- Closes one end of a hollow aluminium base on a bench-top machine, and covers its sawn edge.
- Datum: the bench, and the base's vertical middle plane. The base's end face is flat.
- Base outline, as half width at height: 126 mm from 10 to 21, 124 at 24, 118 at 69, 122 from 71 to 82. Its corners are rounded.
- An open tray for small things is let into the base's top and runs out through the end face. Its floor is 60 mm up, and it reaches from 29 to about 115 mm to the right of the middle, seen from outside.
- Two screw ports of 3.4 mm run into the end face at 113 mm either side of the middle, 44 mm up.
- The bench is the only limit below; leave clearance to it.
- Loads: knocks and hands when the machine is carried. Indoors, sometimes damp.
- 1,000 a year.

The cap has to hide a saw cut and survive knocks, so I mould it in ABS as an open shell with 2.5 mm walls. It stands 0.9 to 2.7 mm outside the base at the sides and 1.4 to 1.9 mm above and below. An extrusion this wide may come about 1.5 mm oversize, or 0.75 mm on a side, and its edge mustn't show. So the cap's lower corner lies 21 mm up, level with the base's, which leaves 1 mm there; a corner 20 mm up would leave only 0.5 mm. Its underside is still 8 mm off the bench.

The outline follows the base's waist. The middle of the end face lies 18.5 mm out, between bands that reach 21 and 22 mm, and the upright corners are rounded.

Two bosses reach back to the base's end, where their 2.5 mm floors take the screw heads, so tightening squeezes plastic against metal and doesn't bend the shell. Each has a 4.6 mm hole for a 4.2 mm tapping screw and is tied to the side wall by a block 8 mm high. The recesses widen outward and the bosses thicken outward, so cavity pins and core both draw straight.

The cap also closes the tray. A plain shell would leave a hollow beyond the tray's floor, 16 mm long and 49 mm deep, where small things roll in and are lost. So a shelf carries the floor on, its top 60 mm up, from the side wall to 28 mm from the middle, and an upright rib rises from there to the top wall. The rib's face lies 1 mm back from the tray's side, so it doesn't jut into the tray. Both run from the end wall back to the base's end. They taper from 1.5 mm thick at the end wall to 1.2 mm at the base, so they draw with the core, and at 60% of the wall's thickness they leave little sink on the outside.

CAD program (FreeCAD, mm):

```python
"""End cap."""

import math

import FreeCAD as App
import Part
from FreeCAD import Vector

FOOT_H = 10
DECK_Z = 82
PORT_U = 113
PORT_Z = 44
RIB_U, TRAY_Z, RIB_T = 28, 60, 1.2  # face of the rib beside the tray, top of the shelf, their thickness at the base's end
CAP_WALL, CAP_R, CAP_FACE, CAP_BOSS = 2.5, 11, 18.5, 13
CAP_ROWS = [(FOOT_H - 2, 127, 22, 1), (21, 127, 22, -0.4), (24, 125, CAP_FACE, -0.4), (68, 119.5, CAP_FACE, 0.4),  # height, half width, length, shift of the lining
            (71, 123, 21, 0.4), (79, 123, 21, -0.4), (DECK_Z + 1.5, 120, 18, -1)]


def cap_plan(u, out, radius, height):
    """The cap's section at one height, its two outer corners rounded."""
    lean = math.atan(0.02)
    x = u - 0.02 * out - radius * math.tan(math.pi / 4 - lean / 2)
    z = out - radius
    # the side runs on to 1 below the base's end, where the body is trimmed
    right = [Vector(u + 0.02, height, -1)]
    for angle in (lean, math.pi / 4 + lean / 2, math.pi / 2):
        right.append(Vector(x + radius * math.cos(angle), height, z + radius * math.sin(angle)))
    left = [Vector(-p.x, p.y, p.z) for p in right]
    curves = [
        Part.LineSegment(right[0], right[1]),
        Part.Arc(right[1], right[2], right[3]),
        Part.LineSegment(right[3], left[3]),
        Part.Arc(left[3], left[2], left[1]),
        Part.LineSegment(left[1], left[0]),
        Part.LineSegment(left[0], right[0]),
    ]
    return Part.Wire([curve.toShape() for curve in curves])


def cap_body(inset):
    """An end cap's outer form, less inset all round: across x, up y, outward z."""
    rows = [(z + lift * inset, u - inset, out - inset) for z, u, out, lift in CAP_ROWS]
    plans = [cap_plan(u, out, CAP_R - inset, z) for z, u, out in rows]
    low, high = rows[0][0] + 0.1, rows[-1][0] - 0.1
    start = 0.5 / 26  # the draft is 0.5 over 26, counted from 1 below the base's end
    profile = [(low + start, 0), (high - start, 0), (high - 0.5, 25), (low + 0.5, 25), (low + start, 0)]
    draft = Part.Face(Part.makePolygon([Vector(-130, y, z) for y, z in profile])).extrude(Vector(260, 0, 0))
    return Part.makeLoft(plans, True, True).common(draft)


def both_ends(shape):
    """The shape and its mirror image across the middle of the cap."""
    return shape.fuse(shape.mirror(Vector(0, 0, 0), Vector(1, 0, 0)))


def port_cone(r1, r2, z):
    """A cone 20 long at the right port, starting z outward from the base's end."""
    return Part.makeCone(r1, r2, 20, Vector(PORT_U, PORT_Z, z))


def flared_block(x, y, width, height, draft):
    """A block 20 long centred on x and y, which widens outward by draft."""
    flare = 2 * 20 * math.tan(math.radians(draft))
    wires = []
    for z, w, h in [(0, width / 2, height / 2), (20, (width + flare) / 2, (height + flare) / 2)]:
        corners = [(-w, -h), (w, -h), (w, h), (-w, h), (-w, -h)]
        wires.append(Part.makePolygon([Vector(x + dx, y + dy, z) for dx, dy in corners]))
    return Part.makeLoft(wires, True)


def tray_block(u, z, draft):
    """A block 20 long whose lower left corner is at u and z; it reaches past the cap's side and top, and widens outward by draft."""
    return flared_block(u + 60, z + 20, 120, 40, draft)


outside, room = cap_body(0), cap_body(CAP_WALL)

boss = flared_block(PORT_U + CAP_BOSS / 2, PORT_Z, CAP_BOSS, 8, 1)
bosses = both_ends(boss.fuse(port_cone(CAP_BOSS / 2, CAP_BOSS / 2 + 0.4, 0)))
# a shelf and an upright rib close the end of the tray
tray_ribs = tray_block(RIB_U - RIB_T, TRAY_Z - RIB_T, 0.5).cut(tray_block(RIB_U, TRAY_Z, -0.5))
room = room.cut(bosses).cut(tray_ribs)

holes = both_ends(Part.makeCylinder(2.3, CAP_WALL, Vector(PORT_U, PORT_Z, 0)))
cap = outside.cut(room).cut(both_ends(port_cone(4.3, 4.7, CAP_WALL))).cut(holes)

result = cap
Part.show(result)
```
